- Turned by gloved finger and thumb on a panel switch; must glow all over from a 7 mm beam on its axis.
- Datum: the rotor's front face; sizes in mm.
- Rotor: face 19.8 across, with a 22.5 collar 3.6 behind. Drive lugs 8 above and below the axis, 3 long and 2.5 high; crush ribs make them 2.84 and 3.64 wide. Its bore is 12.6 across at the face, at least 10.3 as far as 3.8 behind it, and narrows to 9.3 at 5.8 behind; it is 9.2 across at two side windows, 4.3 wide, whose front edges lie 9.35 behind the face.
- Lip seal: free bore 21.2, touching 0.5 to 0.9 behind the face; keeps water from everything inside.
- Fixed bezel: 26 bore and 29 outside, rim 1 ahead. The handle rocks 1° and can be pushed in 0.2.
- An opaque index is moulded into the upper half.
- Loads: 1.5 N m; 80 N pull or side push.
- Front end at most 19 ahead; 100,000 a year.

Light and knocks call for polycarbonate, in a milky grade that scatters the beam. It is injection moulded.

The bar is 28.8 mm long at its root, inside the bezel's 29, with a waist for the fingers. Three pockets core it from behind: the middle one admits light; the outer two, 2.8 and 3.6 mm wide, squeeze the drive lugs' ribs and allow one position. No pocket breaks through, so water meets a closed front.

A 22 mm sleeve fits over the rotor's face and gives the seal 0.4 mm of grip. Its end tapers to open the lip, and no parting line crosses the track.

Two arms outside the 7 mm beam end in barbs that overlap the windows by 0.43 mm. A pull gives 40 / (4 × 0.43) = 23 MPa on each; a side push loads one far more and needs testing. The bar's feet clear the rim by 0.5 mm. A groove takes the index, and a flat pad under the tail takes the gate.

CAD program (CadQuery, mm):

```python
"""Handle. It turns about z, with its front toward +z and the index's end up, toward +y; the rotor's front face lies at z = 9.5 (FACE_Z)."""

from math import radians, tan
import cadquery as cq

DRAFT = 0.6
FIT = 0.05
BARB = 0.45
BARB_L = 1.3
BEZEL_R = 14.5
RIM_Z = 10.5
SEAT_R = 13
DISC_R, DISC_FLAT_R, FACE_Z, DISC_Z, EDGE_Z = SEAT_R - 0.35, 10.6, 9.5, 11.5, 10.7
ROOT_Z, TIP_Z, CROWN_R = RIM_Z + 0.5, 26, 52
ROOT_Y, ROOT_END_W, ROOT_WAIST_W = 14.4, 8.4, 5.7  # the bar's plan at its root
TIP_Y, TIP_END_W, TIP_WAIST_W = 13.2, 6.8, 5  # and at its front
TIP_SHIFT = 0.8  # the pointing end is steeper than the tail
GRIP_CORNER, GRIP_EDGE, GRIP_BLEND = 1.7, 0.5, 0.6
POCKET_Y, POCKET_L, MIDDLE_W, POCKET_DRAFT, ROOF = 7.5, 4.6, 2.8, 1.2, 2.7  # cores of the bar
POCKETS = ((90, 2.8), (270, 3.6))  # angle and width: unequal, so the handle goes on one way only
SLEEVE_R, SLEEVE_Z, LEAD_IN, LEAD_IN_L = 11, 6.1, 0.5, 1.4  # seal track, with an 18 degree lead-in for the lip
HUB_R, HUB_Z, HUB_TAPER_Z, LIGHT_R = 5.1, SLEEVE_Z - 0.2, 3.9, 3.5  # thick roots of the snap arms
ARM_R, ARM_W, ARM_GAP, ARM_Z, BARB_W = 4.6, 7, 4.7, 0, 4  # snap arms
PAD_W, PAD_H = 2.4, 1.9  # flat under the tail, where the gate is trimmed
POINTER_W, POINTER_Y, POINTER_T = 3, 5, 1.1
ROTOR_R = 9.9


def lean(height, angle=DRAFT):
    return abs(height) * tan(radians(angle))


def turned(*corners, plane="XZ"):
    """An outline through (r, z) corners, turned about Z; a third number rounds that corner."""
    points = [corner[:2] for corner in corners]
    outline = cq.Sketch().polygon(points + points[:1])
    for r, z, radius in (corner for corner in corners if len(corner) == 3):
        outline = outline.reset().vertices(cq.selectors.NearestToPointSelector((r, z, 0))).fillet(radius)
    return cq.Workplane(plane).placeSketch(outline.reset()).revolve(360, (0, 0, 0), (0, 1, 0))


def blade(r, length, width, corner, start, end, angle=DRAFT):
    """A rounded bar at radius r that narrows by its draft from z = start to z = end."""
    outlines = [
        cq.Sketch().rect(length - less, width - less).vertices().fillet(corner).reset().moved(cq.Location((r, 0, z)))
        for z, less in ((start, 0), (end, 2 * lean(end - start, angle)))
    ]
    return cq.Workplane().placeSketch(*outlines).loft(ruled=True)


def grip_outline(half, end_w, waist_w):
    """The bar's plan: round ends and hollow flanks."""
    x = end_w / 2
    y = (half**2 - x**2) ** 0.5
    plan = (
        cq.Workplane()
        .moveTo(-x, y)
        .threePointArc((0, half), (x, y))
        .threePointArc((waist_w / 2, 0), (x, -y))
        .threePointArc((0, -half), (-x, -y))
        .threePointArc((-waist_w / 2, 0), (-x, y))
        .close()
    )
    return cq.Sketch().face(plan.val()).vertices().fillet(GRIP_CORNER).reset()


def crown(depth=0):
    """All that lies more than depth under the bar's curved front."""
    return (
        cq.Workplane("YZ", origin=(-BEZEL_R, 0, 0))
        .moveTo(TIP_SHIFT, TIP_Z - CROWN_R)
        .circle(CROWN_R - depth)
        .extrude(2 * BEZEL_R)
    )


def grip():
    root = grip_outline(ROOT_Y, ROOT_END_W, ROOT_WAIST_W).moved(cq.Location((0, 0, ROOT_Z)))
    tip = grip_outline(TIP_Y, TIP_END_W, TIP_WAIST_W).moved(cq.Location((0, TIP_SHIFT, TIP_Z + 0.5)))
    bar = cq.Workplane().placeSketch(root, tip).loft(ruled=True).intersect(crown())
    return bar.faces(">Z").edges().fillet(GRIP_EDGE)


def grip_cores():
    """Three pockets: the middle one lets the light in; the outer two take the rotor's lugs."""
    cores = blade(0, MIDDLE_W, 2 * LIGHT_R - 0.8, 0.8, FACE_Z, TIP_Z, POCKET_DRAFT)
    for angle, width in POCKETS:
        pocket = blade(POCKET_Y, POCKET_L, width, 0.8, FACE_Z, TIP_Z, POCKET_DRAFT)
        cores = cores.union(pocket.rotate((0, 0, 0), (0, 0, 1), angle))
    return cores.intersect(crown(ROOF))


def pointer_room():
    """The pointer's place in the bar: over the front and down the end."""
    root_y, tip_y, top_z = ROOT_Y - POINTER_T, TIP_Y + TIP_SHIFT - POINTER_T, TIP_Z + 1
    bed = (
        cq.Workplane("YZ", origin=(-POINTER_W, 0, 0))
        .polyline([(0, 0), (root_y, 0), (root_y, ROOT_Z), (tip_y, TIP_Z), (0, TIP_Z)])
        .close()
        .extrude(2 * POINTER_W)
        .intersect(crown(POINTER_T))
    )
    outlines = []
    for z in (RIM_Z, top_z):
        x = POINTER_W / 2 - lean(top_z - z)
        outline = (
            cq.Workplane(origin=(0, 0, z))
            .moveTo(x, POINTER_Y)
            .lineTo(x, ROOT_Y + POINTER_Y)
            .lineTo(-x, ROOT_Y + POINTER_Y)
            .lineTo(-x, POINTER_Y)
            .threePointArc((0, POINTER_Y - x), (x, POINTER_Y))
            .close()
        )
        outlines.append(outline.val())
    return cq.Workplane(obj=cq.Solid.makeLoft(outlines, True)).cut(bed)


end_z, blend_r, socket_r = ARM_Z - BARB_L, DISC_R - 0.9, ROTOR_R + FIT
blend_z = DISC_Z - (DISC_Z - EDGE_Z) * (blend_r - DISC_FLAT_R) / (DISC_R - DISC_FLAT_R)
mouth_r = LIGHT_R + lean(FACE_Z - end_z)

# Two barbs, on curved arms that thicken toward a flared root
handle = turned((mouth_r, ARM_Z), (ARM_R + BARB, ARM_Z), (ARM_R + BARB, ARM_Z - 0.3), (ARM_R - 0.1, end_z), (mouth_r, end_z))
handle = handle.intersect(cq.Workplane().box(2 * DISC_R, BARB_W, 2 * HUB_Z))
handle = handle.union(
    turned((LIGHT_R, FACE_Z), (HUB_R + 0.6, FACE_Z), (HUB_R, FACE_Z - 0.7, 1), (HUB_R - lean(FACE_Z - HUB_Z), HUB_Z),
           (ARM_R, HUB_TAPER_Z, 3), (ARM_R - 0.1, end_z), (mouth_r, end_z))
)
handle = handle.cut(blade(0, ARM_GAP, 2 * DISC_R, 0.2, end_z, FACE_Z))
handle = handle.intersect(blade(0, 2 * DISC_R, ARM_W, 0.2, FACE_Z, end_z))

# Disc, and the sleeve that sits on the rotor and turns in the lip seal
handle = handle.union(
    turned((0, FACE_Z), (socket_r, FACE_Z), (socket_r + lean(FACE_Z - SLEEVE_Z), SLEEVE_Z), (SLEEVE_R - LEAD_IN, SLEEVE_Z),
           (SLEEVE_R - lean(FACE_Z - SLEEVE_Z), SLEEVE_Z + LEAD_IN_L, 2), (SLEEVE_R, FACE_Z, 0.25), (blend_r, FACE_Z),
           (blend_r, blend_z), (DISC_FLAT_R, DISC_Z), (0, DISC_Z), plane="YZ")
)

# Bar with its groove for the pointer, blended into the disc and cored from behind
handle = handle.union(grip().cut(pointer_room()))
handle = (
    handle.edges()
    .filter(lambda e: e.geomType() == "BSPLINE" and blend_z + 0.01 < e.Center().z < DISC_Z + 0.01)
    .fillet(GRIP_BLEND)
)
handle = handle.cut(grip_cores())

# Edge of the disc, with the bar's feet on it; pad for the gate
handle = handle.union(
    turned((blend_r, FACE_Z), (DISC_R, FACE_Z), (DISC_R, EDGE_Z), (blend_r, blend_z), plane="YZ")
)
feet = (
    grip_outline(ROOT_Y, ROOT_END_W, ROOT_WAIST_W)
    .circle(DISC_R, mode="i")
    .circle(SLEEVE_R, mode="s")
    .moved(cq.Location((0, 0, ROOT_Z)))
)
handle = handle.union(cq.Workplane().placeSketch(feet).extrude(RIM_Z - ROOT_Z))
pad = cq.Workplane(origin=(0, 0.5 - ROOT_Y, ROOT_Z)).box(PAD_W, 1, PAD_H, centered=(True, True, False))
handle = handle.union(pad)

result = handle
```
